Design the floor of an outdoor meter box. It closes a folded body whose inside faces are 287 mm apart; measured forward from the body's outer back face, the back's inside is at 1.5, and the sides run straight to 99 before stepping inward by 4 each, which leaves 279 between them at the front. The body's lower edge lies 1.5 above the floor's underside. A sealing tab 44 wide and 23 high is fixed to the floor's front face, 114 forward. The cover's lower flange passes 3 mm underneath. Conduit enters from below: up to 3 inch in the middle, whose locknut is 107 across, and up to 2 inch on either side. Rain that gets in must drain, and a thin earth wire must be able to leave. Yearly need: 20,000.

The 3 inch locknut sets the layout. With the openings' centres 57 mm from the back, its 107 mm fits between the rear and front flanges, with only 0.5 mm to spare at the rear. Its edge reaches into the bend there, so its seating needs a test.

The part is 1.5 mm galvanised steel, blanked and lanced in dies and folded on a press brake. Four flanges, 21 high, give wide laps for spot welds to the body and a face for the sealing tab. The side flanges stop at 99, where the body steps in.

The middle knockout nests 91, 75, 63, 50 and 44 mm; the outer two, 91 to each side, nest 63 to 35. That leaves 14 mm of sheet between neighbouring openings, but a 2 inch locknut right beside the 3 inch one is to be tested. A 7 mm hole with a collar drawn downward drains the box and passes the earth wire. It lies 56 to one side and 16 from the back, clear of the large locknut.

CAD program (CadQuery, mm):

```python
"""Bottom. Underside on z = 0; the back of the box is y = 0, the front toward -y. The side flanges end at the step."""

from math import degrees, sqrt
import cadquery as cq

T, R = 1.5, 1.5  # sheet, inner bend radius
RO = T + R
WIDTH = 290
STEP_Z = 99
KNOCKOUT = (75, 63, 50, 44, 35)  # NEMA conduit holes, 2-1/2 to 1 inch
FLOOR_KNOCKOUTS = {-91: KNOCKOUT[1:], 0: (91, *KNOCKOUT[:-1]), 91: KNOCKOUT[1:]}  # to 2 inch, and 3 inch in the middle
FLOOR_KNOCKOUT_Z = 57  # room for a 3 inch locknut of 107
KNOCKOUT_STEP, SHEAR, TIE = 1, 0.1, 3  # the sheared line is drawn as a hairline, which the paint seals
COLLAR_H = 1.7
BOTTOM_DEPTH = 114
BOTTOM_FLANGE = 21
DRAIN_D, DRAIN_X, DRAIN_Z = 7, 56, 16  # also lets in the earth wire


def ties(sizes):
    """Of each ring of a knockout: diameter, way to its tie, the tie's width, and the angle at which it is tipped."""
    return [(d, 90 * (i % 2), TIE if d == min(sizes) else d / 6, (-1) ** i * degrees(KNOCKOUT_STEP / d)) for i, d in enumerate(sizes)]


def knockout(sizes):
    """Rings and disc in a sheet on z = 0, sheared through but for their ties, and pushed in and out by turns."""
    nest = cq.Workplane("XY")
    place = cq.Location()
    for (d, way, tie, tip), inner in zip(ties(sizes), (*sizes[1:], 0)):
        hinge = cq.Location((0, 0, 0), (0, 0, 1), way) * cq.Location((sqrt(d ** 2 - tie ** 2) / 2, 0, T / 2))
        nest = nest.union(cq.Workplane(cq.Plane(place * hinge)).box(T, tie, T))
        place = place * hinge * cq.Location((0, 0, 0), (0, 1, 0), tip) * hinge.inverse
        ring = cq.Workplane(cq.Plane(place)).circle(d / 2 - SHEAR)
        if inner:
            ring = ring.circle(inner / 2)
        nest = nest.union(ring.extrude(T))
    return nest


def flange(length, height):
    """A flange along x, bent up from the edge of a plate that lies toward -y."""
    c = sqrt(0.5)
    return (
        cq.Workplane("YZ")
        .moveTo(0, 0)
        .threePointArc((RO * c, RO - RO * c), (RO, RO))
        .lineTo(RO, height)
        .lineTo(R, height)
        .lineTo(R, RO)
        .threePointArc((R * c, RO - R * c), (0, T))
        .close()
        .extrude(length / 2, both=True)
    )


span, back, front = WIDTH - 2 * T - 2 * RO, -T - RO, RO - BOTTOM_DEPTH
bottom = cq.Workplane("XY", origin=(0, (back + front) / 2, 0)).box(span, back - front, T, centered=(True, True, False))

long_flange = flange(span - 2 * T, BOTTOM_FLANGE)
bottom = bottom.union(long_flange.translate((0, back, 0)))
bottom = bottom.union(long_flange.rotate((0, 0, 0), (0, 0, 1), 180).translate((0, front, 0)))

side_flange = flange(STEP_Z + back - T, BOTTOM_FLANGE)
for s in (1, -1):
    bottom = bottom.union(
        side_flange.rotate((0, 0, 0), (0, 0, 1), -90 * s).translate((s * span / 2, (back - T - STEP_Z) / 2, 0))
    )

for x, sizes in FLOOR_KNOCKOUTS.items():
    centre = (x, -FLOOR_KNOCKOUT_Z, 0)
    bottom = bottom.cut(cq.Workplane("XY", origin=centre).circle(sizes[0] / 2).extrude(2 * T, both=True))
    bottom = bottom.union(knockout(sizes).translate(centre))

drain = cq.Workplane("XY", origin=(DRAIN_X, -DRAIN_Z, 0))
bottom = bottom.union(drain.circle((DRAIN_D + T) / 2).extrude(-COLLAR_H))
bottom = bottom.cut(drain.circle(DRAIN_D / 2).extrude(2 * T, both=True))

result = bottom
```
